One wall is needed a year for the left side of a light, six-sided camera turret on a robot. Its outer face leans inward by 8°; at the roof's height that face is 80 mm from the turning axis and runs from 37 mm ahead of the axis to 70 mm behind it. It stands in a rebate 1.5 mm deep round a floor whose top is 84 mm below the roof's. In front it meets a wall that turns inward by 14.7° in plan and leans 12°, and behind it covers the end of a back wall that is square to it in plan and also leans 12°. It bears only knocks and handling.

The leaning neighbours make this wall longer at the foot than at the top: about 151 mm against 107 mm along the outer face. It is still flat with four straight edges, so a saw makes it.

I take 5 mm plywood. That is light, and thick enough to glue at the edges. The strip is ripped 86.3 mm high, which is 85.5 mm of upright height divided by cos 8°. Both long edges are bevelled by 8°, so the foot lies flat in the rebate and the top is level.

The front end is cut on the plane midway between the two walls. Both then show an equal mitre, with no bare edge. The rear end is cut flush with the back wall's outer face, so this wall covers that one's end and gives it a face to be glued to. Both ends are compound cuts on the mitre saw.

CAD program (build123d, mm):

```python
"""Left flank, drawn lying flat: the origin is the front end of its outer face's top edge, X runs aft, Y up the slope and Z outward."""

import math
from build123d import *

def cos(degrees):
    return math.cos(math.radians(degrees))


def tan(degrees):
    return math.tan(math.radians(degrees))


PLY = 5
HULL_W = 240
TOP_Z = 228
DECK_Z = TOP_Z + PLY
RING_T = 8
TURRET_Z, ROOF_Z = DECK_Z + RING_T, 330
WALL_Z, WALL_SINK = TURRET_Z + PLY, 1.5  # the walls stand in a rebate round the floor
FACE_Y = -140
FACE_X = 53
SHOULDER_Y = -37
SHOULDER_X = 80
BACK_Y = 70
TEMPLE_LEAN = 12
FLANK_LEAN = 8


def wall_plane(start, end, lean):
    """The outer face of a turret wall: X along its top edge, Y up the slope, Z outward."""
    heading = math.degrees(math.atan2(end[1] - start[1], end[0] - start[0]))
    return Plane(Pos(*start, ROOF_Z) * Rot(0, 0, heading) * Rot(90 - lean, 0, 0))


TEMPLE = wall_plane((FACE_X, FACE_Y), (SHOULDER_X, SHOULDER_Y), TEMPLE_LEAN)
FLANK = wall_plane((SHOULDER_X, SHOULDER_Y), (SHOULDER_X, BACK_Y), FLANK_LEAN)
BACK = wall_plane((0, BACK_Y), (-SHOULDER_X, BACK_Y), TEMPLE_LEAN)
SHOULDER = Plane(origin=FLANK.origin, z_dir=FLANK.z_dir - TEMPLE.z_dir)  # the mitre between temple and flank


def turret_wall(plane, *ends):
    """A strip with a level top and foot, cut off at each end by a plane of the turret."""
    lean = math.degrees(math.asin(plane.z_dir.Z))
    height, step = (ROOF_Z - WALL_Z + WALL_SINK) / cos(lean), PLY * tan(lean)
    with BuildPart() as wall:
        with BuildSketch(Plane.YZ):
            Polygon((0, 0), (-height, 0), (step - height, -PLY), (step, -PLY), align=None)
        extrude(amount=HULL_W, both=True)
        for end in ends:
            split(bisect_by=Plane(plane.location.inverse() * end.location), keep=Keep.BOTTOM)
    return wall.part


result = turret_wall(FLANK, -SHOULDER, BACK)
```
